Where a cable and an air tube come up through a robot's elbow, they twist with the joint and must be held fast at the top. This piece bridges the forearm and carries the clamp that grips them.

- It rests on two posts with M3 threads, 82 mm apart across the forearm. Their tops are z = 0.
- The clamp is 9 x 26 mm and sits in the middle, on top, held by two M3 screws 17 mm apart that come from above and reach down to z -0.4.
- A belt pulley 44 mm across turns underneath, its top at z -1.5 and its axis 16 mm to one side. It must never be touched.
- The lines, each 4 mm thick, come up through the pulley's middle and bend over into the clamp.
- On the pulley's side a circuit board lies at the strip's height, from z 0 to 1.6. Its nearest corner is 9.5 mm from the line between the posts.
- The lines may pull or push with 30 N.
- The forearm is 97 mm wide inside.
- Clean, dry air; 300 a year.

A flat strip is enough: 18 × 90 mm, with 3.5 mm left at each wall of the forearm and 0.5 mm at the corner of the circuit board.

Its thickness follows from the pulley below. At 3.04 mm, 30 N in the middle of the 82 mm span bend it by 30 × 82³ / (48 × 70,000 × 41) = 0.12 mm, far less than the 1.1 mm of air under the screws' tips. The same thickness gives the clamp's two M3 screws six turns of thread, so no nuts hang down toward the pulley.

It is 5052 sheet, laser-cut with R2 corners, rounded along its edges, tapped in a jig and anodised. There is nothing to bend. The two outer holes are plain 3.4 mm clearance holes, which also take up small errors between the posts.

The lines bend down over the strip's long edge, 4.5 mm out from the clamp, and a pull draws them onto it. A square edge would chafe them. So the strip is rounded to R1 all round, above and below, before it is anodised; it then fits either way round.

The part in CadQuery (millimetres):

```python
"""Cable strap."""

import cadquery as cq

RELIEF_SCREW_Y = 8.5
STRAP_SIZE = (18, 90)
STRAP_T = 3.04
STRAP_EDGE = 1  # radius of the edges, over which the lines bend
STRAP_SCREW_Y = 41
THREAD = {2.5: (0.45, 2.05, 2.9), 2.845: (0.635, 2.3, 3.2), 3: (0.5, 2.5, 3.4), 3.505: (0.794, 2.7, 3.8), 4: (0.7, 3.3, 4.5), 5: (0.8, 4.2, 5.5),
          6: (1, 5, 6.6), 8: (1.25, 6.8, 9), 12: (1.5, 10.5, 12.5), 16: (1.5, 14.5, 17)}


def both(*spots):
    """Each spot and its mirror image across the x axis."""
    return [(x, side * y) for x, y in spots for side in (1, -1)]


part = (
    cq.Workplane("XY")
    .box(*STRAP_SIZE, STRAP_T, centered=(True, True, False))
    .edges("|Z")
    .fillet(2)
    .faces("|Z")
    .edges()
    .fillet(STRAP_EDGE)  # all round, above and below
)

# screws
part = (
    part.faces(">Z")
    .workplane(origin=(0, 0, STRAP_T))
    .pushPoints(both((0, STRAP_SCREW_Y)))
    .hole(THREAD[3][2])
)

# strain relief screws
part = (
    part.faces(">Z")
    .workplane(origin=(0, 0, STRAP_T))
    .pushPoints(both((0, RELIEF_SCREW_Y)))
    .hole(3)
)

result = part
```
